Behind a 1 m snow blade of 3 mm sheet runs a square tube of 30 mm, and four upright stiffeners, 2,000 a year, must tie the two together so that the blade can't fold back over the tube. Measured up from the blade's lower bend, the flat middle face goes to 105 mm and the tube lies against its back from 18 to 48; below the bend the sheet leans forward by 15°. The rubber edge ends 111 mm below the bend and may take 1,000 N straight back, in the worst case all of it at one stiffener, and everything stands in salted slush.

The stiffener has to reach past the tube both ways, so it is a flat profile with a notch, 31 high and 30.5 deep, to slip over the tube from behind. It is 4 mm S235, laser-cut, and welds to both tube and blade. The tube may be 0.5 mm over its size. It then wouldn't go into a notch just 30 high, and one just 30 deep would hold the rib 0.5 off the blade. So the notch has 0.5 more at top, bottom and back, which the welds close.

It runs up to the blade's upper bend and ends 14 below the lower one, 119 mm in all. At the tube it is 37 deep, which leaves a 6.5 mm spine behind the notch, so the rib stays in one piece for welding. Towards its ends it tapers to 4 mm at the top and 7.6 at the toe. If its front edge ran straight on below the lower bend while the sheet leans away, its toe would stand 3.6 mm off the blade: too far for a sound weld, and a slit for salt. So the front edge turns forward by 15° at the bend as the sheet does, which brings its lowest corner 3.6 mm forward.

The bending is greatest just under the tube. There 1,000 N at the edge has a lever of 111 + 18 = 129 mm, or 129 N m. A plate of 4 × 37 has 913 mm³, so it sees 141 MPa alone. Further down it tapers faster than the bending fades: at the bend it is 21 deep and alone would see 374 MPa, so the blade has to help: at the bend, 315 mm of its 3 mm sheet would carry the 111 N m at 235 MPa.

The model, in OpenSCAD:

```openscad
// Plough rib. x is forward and z up from the pivot on which the plough swings; the blade's lower bend is at z = -28, and the back of its middle face at x = 253.

$fn = 96;

PLATE = 4;
PLOUGH_T = 3;
PLOUGH_REACH = 256;
PLOUGH_KNEES = [-28, 77];
PLOUGH_TUBE = 30;
PLOUGH_TUBE_Z = 5;
PLOUGH_BACK = PLOUGH_REACH - PLOUGH_T;
TUBE_OVER = 0.5;  // the tube may be so much over its size
// the sheet's back bends 0.4 lower than its front, and leans 3.6 forward (15 degrees) from there to the rib's toe
BEND_DROP = 0.4;
TOE_LEAN = 3.6;

spine = PLOUGH_BACK - PLOUGH_TUBE - 7;
low = PLOUGH_KNEES[0];
high = PLOUGH_KNEES[1];

function xy(c) = [c[0], c[1]];
function unit(v) = v / norm(v);

// The arc of radius r that rounds corner p between its neighbours a and b.
function arc(a, p, b, r) =
    let (
        u = unit(a - p),
        v = unit(b - p),
        angle = acos(u * v),
        centre = p + unit(u + v) * r / sin(angle / 2),
        from = p + u * r / tan(angle / 2) - centre,
        start = atan2(from[1], from[0]),
        turn = -sign(cross(u, v)) * (180 - angle),
        steps = ceil($fn * abs(turn) / 360)
    )
    [for (i = [0 : steps]) centre + r * [cos(start + turn * i / steps), sin(start + turn * i / steps)]];

// A closed outline through corners [u, v] or [u, v, radius].
module outline(corners) {
    n = len(corners);
    polygon([
        for (i = [0 : n - 1])
            let (c = corners[i])
            each len(c) == 3
                ? arc(xy(corners[(i + n - 1) % n]), xy(c), xy(corners[(i + 1) % n]), c[2])
                : [c]
    ]);
}

// The notch by which the rib sits over the square tube, with room for an oversize tube at top, bottom and back.
module tube_saddle() {
    half = PLOUGH_TUBE / 2 + TUBE_OVER;
    back = PLOUGH_BACK - PLOUGH_TUBE - TUBE_OVER;
    translate([back, PLOUGH_TUBE_Z - half])
        square([PLOUGH_REACH - back, 2 * half]);
}

module rib() {
    rotate([90, 0, 0])
        linear_extrude(PLATE, center = true)
            difference() {
                outline([
                    [PLOUGH_BACK, high],
                    [PLOUGH_BACK - 4, high],
                    [spine, 27, 10],
                    [spine, -15, 6],
                    [PLOUGH_BACK - 4, low - 14],
                    [PLOUGH_BACK + TOE_LEAN, low - 14],
                    [PLOUGH_BACK, low - BEND_DROP]
                ]);
                tube_saddle();
            }
}

rib();
```
